Three 10 kV conductors leave the switch room of a kiosk substation for the transformer next door. They pass the upper half of the dividing wall, which is this part. Datum: middle of its lower edge.

- It fills a frame of 38.1 mm square tube, 1863.8 mm wide inside and 963 mm high, and stands on the wall's lower half.
- Porcelain bushings pass through at x = -230, 0 and 230, z = 551. Their barrels are 96 mm thick. Each has an oval flange, 200 mm high and 130 mm wide, on the switch side, with M10 bolts 82.5 mm above and below its centre.
- Under each bushing, at z = 151, an insulator with a 76 mm foot is held by one M10 bolt from behind.
- Current: 23 A a phase.
- Two lifting posts, 38 mm wide, are joined to the switch side at x = ±378 and carry 8.8 kN each (900 kg).
- Quantity: 150 a year.

The bushings bring their own insulation, so the wall can be plain earthed steel. It is DC01 sheet, 1.9 mm thick, laser-cut and folded.

Each bushing has its own 100 mm hole, 2 mm clear of the barrel all round. Steel round a single phase is acceptable here, because 23 A makes only a weak field. Separate holes also leave 130 mm of sheet between neighbours to carry the porcelain.

The 11 mm bolt holes lie above and below each opening, as the upright flanges need. A further one at z = 151 takes the insulator that steadies the conductor below its bushing.

All edges are folded 30 mm toward the transformer. That stiffens the sheet and gives flanges to weld to the frame, while the switch side stays flat for bushings, insulators and lifting posts. The outer bushing flanges end at x = 295 and the posts begin at 359, so neither hinders the other.

CAD program (build123d, mm):

```python
"""HV partition."""

from build123d import *

INCH = 25.4
SHEET = 1.9
PLATE = 3.04
TUBE = 1.5 * INCH
CLEAR = {5: 5.5, 6: 6.6, 8: 9, 10: 11, 12: 13.5, 16: 17.5, 20: 21}
WIDTH = 2000
BASE_H = 3.25 * INCH
FLOOR = BASE_H + PLATE
WALL_TOP = 2050
FLANGE = 30
FRAME_IN = FLANGE + TUBE / 2
POST_Y = WIDTH / 2 - FRAME_IN
LINTEL = WALL_TOP - TUBE
ROOM_W = 2 * POST_Y - TUBE
PARTITION_H = (LINTEL - FLOOR) / 2
PARTITION_Z = FLOOR + PARTITION_H
PHASE = 230
PHASES = (-PHASE, 0, PHASE)
OVAL_HOLES = 165
BUSHING_HOLE = 100
WALL_BUSHING_Z = 1600
RISER_Z = 1200
HANGING = (Align.CENTER, Align.CENTER, Align.MAX)


def outline(points, radius=0):
    """A polygon that faces +z, its corners rounded if a radius is given."""
    clockwise = sum(a[0] * b[1] - b[0] * a[1] for a, b in zip(points, [*points[1:], points[0]])) < 0
    with BuildSketch() as sketch:
        Polygon(*(points[::-1] if clockwise else points), align=None)
        if radius:
            fillet(sketch.vertices(), radius)
    return sketch.sketch


def beside(points, by):
    """The line that runs to the left of the one through the points."""
    ways = [(Vector(b) - Vector(a)).normalized() for a, b in zip(points, points[1:])]
    normals = [Vector(-way.Y, way.X) for way in ways]
    pairs = zip([normals[0], *normals], [*normals, normals[-1]])
    return [tuple(Vector(p) + (m + n) * (by / (1 + m.dot(n))))[:2] for p, (m, n) in zip(points, pairs)]


def folded(points, t, radius=None):
    """Section of a sheet folded at the points; the metal lies to their left. The inside radius is one thickness unless given."""
    radius, left = radius or t, beside(points, t)
    with BuildSketch() as sketch:
        add(outline([*points, *left[::-1]]))
        for a, b, c, twin in zip(points, points[1:], points[2:], left[1:]):
            turns_left = (Vector(b) - Vector(a)).cross(Vector(c) - Vector(b)).Z > 0
            inner, outer = (twin, b) if turns_left else (b, twin)
            fillet(sketch.vertices().sort_by_distance((*inner, 0))[0], radius)
            fillet(sketch.vertices().sort_by_distance((*outer, 0))[0], radius + t)
    return sketch.sketch


def holes(d, points, plane=Plane.XY, depth=None):
    """Holes at points of a plane: through, or so deep under it."""
    with Locations(*[plane * Pos(*point) for point in points]):
        if depth:
            Cylinder(d / 2, depth, align=HANGING, mode=Mode.SUBTRACT)
        else:
            Hole(d / 2)


def pan(width, height, t, sides, ends, inset=0):
    """A sheet that stands on z = 0 with its face on y = 0, its sides and its ends folded toward +y. The end flanges stop short by inset."""
    x = width / 2
    across = [(-x, sides), (-x, 0), (x, 0), (x, sides)] if sides else [(-x, 0), (x, 0)]
    extrude(Plane.XY.offset(2 * t) * folded(across, t), height - 4 * t)
    extrude(Plane.YZ * folded([(ends, height), (0, height), (0, 0), (ends, 0)], t), x - max(inset, 2 * t), both=True)


def grid(xs, ys):
    return [(x, y) for x in xs for y in ys]


def both(value, middle=0):
    return (middle - value, middle + value)


z = WALL_BUSHING_Z - PARTITION_Z
with BuildPart() as partition:
    pan(ROOM_W, PARTITION_H, SHEET, FLANGE, FLANGE)
    holes(BUSHING_HOLE, grid(PHASES, [z]), Plane.XZ)
    holes(CLEAR[10], grid(PHASES, [*both(OVAL_HOLES / 2, z), RISER_Z - PARTITION_Z]), Plane.XZ)

result = partition.part
```
